Each quadcopter carries two 2.4 GHz receiver antennas. This part keeps one antenna wire straight and away from the propellers.

Measured from its lower end:
- The wire is up to 1.3 mm thick, and its last 31 mm must lie inside.
- The lower 10 mm pushes into a soft socket, 2.8 mm across at the mouth and 2.6 mm at the floor, where it stops. The wire enters through the floor.
- A soft cap with a 2.7 mm bore, 10.8 mm deep, closes the upper end and adds 1.2 mm to the length.
- With the cap on, everything must end within 42 mm.
- Both joints hold by grip alone and are made by hand.
- It must not weaken the radio signal, and should bend in a crash and spring back.

The yearly need is 6,000.

A plain plastic tube does all of this, so I buy extruded HDPE, 3 mm outside and 2 mm inside, and saw it to length. HDPE hardly affects a 2.4 GHz signal, and it bends where a brittle plastic would crack. Metal or carbon tube would screen the antenna.

The 3 mm outside is 0.2 mm over the socket's mouth and 0.3 mm over the cap's bore, so both soft parts stretch on and grip. The 2 mm bore lets a 1.3 mm wire slide through easily.

The length is 36 mm. That covers the wire's last 31 mm with 5 mm to spare, and with the cap it ends at 37.2 mm, inside the 42 mm allowed. Both ends are faced and get a 0.3 mm outside chamfer, which brings the end down to 2.4 mm so that it enters the socket and the cap without catching.

The model, in build123d:

```python
"""Antenna tube."""

from build123d import *

TUBE_D, TUBE_L = 3.0, 36.0
TUBE_BORE = 2.0
TUBE_CHAMFER = 0.3

with BuildPart() as tube:
    with BuildSketch():
        Circle(TUBE_D / 2)
        Circle(TUBE_BORE / 2, mode=Mode.SUBTRACT)
    extrude(amount=TUBE_L)
    chamfer(tube.edges().filter_by(GeomType.CIRCLE).group_by(SortBy.RADIUS)[-1], TUBE_CHAMFER)  # leads into socket and cap

result = tube.part
```
